- A trough that makes room for a gearbox's feet below the floor of a tracked vehicle's hull, and keeps water and stones out.
- Datum: x and y from the trough's centre, x positive toward the hull wall; z from the ground.
- Hull opening: x −75.25 to 75, y ±96.25. The floor lies at z 94 to 97. At x = 75, the wall's outer face, the opening runs up to z 106, past the hull's rounded edge.
- Gearbox: feet from x −49 to 63 at y ±48 to ±72, body below z 106 from x −38 to 52 and y ±86, underside at z 90. It must not touch.
- Two gussets cross the wall-side seam and lean on the trough there, at y −86 and 74 on one side of the vehicle and at 86 and −74 on the other.
- A 16 mm drain grommet, 4 mm deep below the trough, sits clear of the feet.
- Nothing may hang lower than z 70.
- 300 a year, outdoors.

At 300 a year a drawing tool for a tray this shallow would not pay. I laser cut a blank with corner reliefs, fold up all four sides and have the corners welded shut. The sheet is 3 mm stainless 304, because this is the lowest part of the hull and loses its paint first.

The tray is 150 × 192 mm outside and its underside lies at z 83. Its inner floor is then at z 86, 4 mm below the gearbox. With the grommet it reaches down to z 79, inside the limit.

Three sides end at z 97, level with the top of the hull floor, so water runs in without meeting a lip. The fourth rises to z 106 and replaces the piece of hull wall that was cut away. The end walls are 143.5 mm wide and fit between the side walls with 0.25 mm at each corner for the weld.

The drain hole is at x −50, beside the gearbox body.

CAD program (CadQuery, mm):

```python
"""Reducer well. A tray that is let into the tub, its tall side into the wall; its corner reliefs are welded shut."""

import cadquery as cq

SIDES = (1, -1)  # the end walls, toward +y and -y
lug_r = 170
roller_drop = 6  # the road rollers carry on hard ground, so that a turn scrubs only the middle of the track
axis_z = lug_r + roller_drop
hull_z = 94
hull_t = 3
hull_r = 4
floor_z = hull_z + hull_t
weld_gap = 0.25
box_low = 86
box_l = 172
box_play, well_w, well_l, well_top = 4, 150, box_l + 20, hull_z + 12  # a well in the floor takes each reducer's feet
well_z = axis_z - box_low - box_play - hull_t
drain_d = 16
well_drain = (-50, 0)
well_end_w = well_w - 2 * (hull_t + weld_gap)
bend = hull_r + hull_t


def channel_section(plane, width, bottom, left_top, right_top):
    """Section of a channel of hull sheet, from its outer sizes, bent to inside radius hull_r."""
    half = width / 2
    return (
        cq.Workplane(plane)
        .moveTo(-half, left_top)
        .lineTo(-half, bottom + bend)
        .tangentArcPoint((bend, -bend))
        .lineTo(half - bend, bottom)
        .tangentArcPoint((bend, bend))
        .lineTo(half, right_top)
        .lineTo(half - hull_t, right_top)
        .lineTo(half - hull_t, bottom + bend)
        .tangentArcPoint((-hull_r, -hull_r))
        .lineTo(-half + bend, bottom + hull_t)
        .tangentArcPoint((-hull_r, hull_r))
        .lineTo(-half + hull_t, left_top)
        .close()
    )


across = channel_section("XZ", well_w, well_z, floor_z, well_top).extrude(well_l / 2 - bend, both=True)
along = channel_section("YZ", well_l, well_z, floor_z, floor_z).extrude(well_w / 2 - bend, both=True)
part = across.union(along)

wall_x = (well_w - hull_t) / 2
for x, top in ((-wall_x, floor_z), (wall_x, well_top)):
    part = part.union(
        cq.Workplane("XY", origin=(x, 0, well_z + bend))
        .box(hull_t, well_l, top - well_z - bend, centered=(True, True, False))
    )

part = part.union(
    cq.Workplane("XY", origin=(0, 0, well_z + bend))
    .pushPoints([(0, s * (well_l - hull_t) / 2) for s in SIDES])
    .box(well_end_w, hull_t, floor_z - well_z - bend, centered=(True, True, False))
)

drain = (
    cq.Workplane("XY", origin=(*well_drain, well_z + hull_t))
    .circle(drain_d / 2)
    .extrude(-hull_t)
)

result = part.cut(drain)
```
